Air-tight lid for a 300 ml glue cartridge on a dispensing robot. Origin: the cartridge's mouth, z up.

- The cartridge is 45 mm inside and 47 outside. Under pressure its bore grows to about 46 mm. The plunger lies at least 19 mm down.
- A ring nut presses the lid down. Its end is 3 mm thick with a 32.1 mm hole, and the lid must go in through its M52 × 1 thread.
- Air enters from above through a G1/8 fitting, at up to 7 bar.
- Unscrewing the nut must also draw the lid out.
- The nut has about nine turns of 1 mm. If it is undone under pressure, the seal must let go while about three turns still hold.
- Dry air only; opened daily by hand. 300 a year.

Seal and safety both depend on where the O-ring sits. A 3.5 mm cord in a 39.8 mm groove is squeezed 26% in the 45 mm bore, and still 11% when that has grown to 46 mm. The groove's middle is only 5 mm below the mouth, so the ring comes free within about six turns.

All faces are round, so the lid is turned from 6061 bar and anodised. The plug is 44.7 mm across and 16 mm long, which guides it before the ring enters. A 3 mm flange of 50.4 mm passes the nut's thread and takes the 1,160 N that 7 bar puts on the lid once the bore has grown to 46 mm.

Above it a 32 mm boss centres the lid in the nut. A circlip groove there leaves 0.2 mm of play over the nut's 3 mm end, so the nut turns freely but lifts the lid with it. The boss is tapped G1/8, 9 mm deep.

CAD program (CadQuery, mm):

```python
"""Holder lid."""

import cadquery as cq

G18 = 9.73
G18_CORE = 8.8
CAP_FLOOR = 3
RIM_D, RIM_T = 50.4, 3  # the lid's flange
LID_BOSS_D, LID_BOSS_H, LID_TIP_D, PLUG_D, PLUG_L = 32, 11, 18, 44.7, 16
CIRCLIP_GROOVE = (30.3, 1.6)
CIRCLIP_EDGE = 2.6
CIRCLIP_Z = RIM_T + CAP_FLOOR + 0.2
RING_AT = -5
RING_GROOVE = (39.8, 4.6)


def turned(*outline):
    """The outline of (diameter, z), turned about z."""
    return cq.Workplane("XZ").polyline([(d / 2, z) for d, z in outline]).close().revolve(360, (0, 0), (0, 1))


def about(size, middle=0):
    return middle - size / 2, middle + size / 2


top, (root, width), (waist, slot) = RIM_T + LID_BOSS_H, RING_GROOVE, CIRCLIP_GROOVE
low, high = about(width, RING_AT)
lid = turned((0, -PLUG_L), (PLUG_D - 1.5, -PLUG_L), (PLUG_D, 1.5 - PLUG_L), (PLUG_D, low), (root, low), (root, high), (PLUG_D, high), (PLUG_D, 0),
             (RIM_D, 0), (RIM_D, RIM_T), (LID_BOSS_D, RIM_T), (LID_BOSS_D, CIRCLIP_Z), (waist, CIRCLIP_Z), (waist, CIRCLIP_Z + slot),
             (LID_BOSS_D, CIRCLIP_Z + slot), (LID_BOSS_D, CIRCLIP_Z + slot + CIRCLIP_EDGE), (LID_TIP_D, top), (0, top))
lid = lid.cut(cq.Workplane("XY", origin=(0, 0, -PLUG_L)).circle(G18_CORE / 2).extrude(PLUG_L + top))
lid = lid.cut(cq.Workplane("XY", origin=(0, 0, top - 9)).circle(G18 / 2).extrude(9))

result = lid
```
